Eight of these hold a robot's upper deck, a 5 mm aluminium plate, 210 mm above its 5 mm steel chassis, next to suspension columns of exactly the same height. Each stands between two 6.6 mm holes in line, one per plate, and an M6 screw of 16 mm comes through either hole. Together they bear about 1,200 N of cabin and load, and in a hard stop some 200 N sideways; the yearly need is 1,600.

Sideways load decides more than weight here. A stop puts 25 N on each spacer, and with both ends clamped that bends it with 25 × 105 = 2,600 N mm, or about 7 MPa in a 16 mm bar. Strength therefore doesn't set the diameter. The M6 thread does: 16 mm leaves 5 mm of wall round it and a broad face that keeps the bar square to the plates.

The length is 210 mm between faced ends, and all eight must agree with the suspension columns, or the deck is pulled out of flat. Each end is drilled 21 mm and tapped 16 mm deep; the screw reaches 11 mm into it, nearly two diameters, which suits aluminium 6061. The bar is turned to length, with 0.5 mm chamfers so that no burr lifts the seat.

The part in CadQuery (millimetres):

```python
"""Spacer."""

import cadquery as cq

ROD_L = 200
YOKE_T = 10
SPACER_D = 16
SPACER_L = ROD_L + YOKE_T

TAP_DEPTH, DRILL_DEPTH = 16, 21  # M6 in the ends of spacers and rods
d = SPACER_D
length = SPACER_L

result = (
    cq.Workplane("XY")
    .circle(d / 2)
    .extrude(length)
    .edges("%CIRCLE")
    .chamfer(0.5)
    .faces("<Z")
    .workplane()
    .cboreHole(5, 6, TAP_DEPTH, DRILL_DEPTH)
    .faces(">Z")
    .workplane()
    .cboreHole(5, 6, TAP_DEPTH, DRILL_DEPTH)
)
```
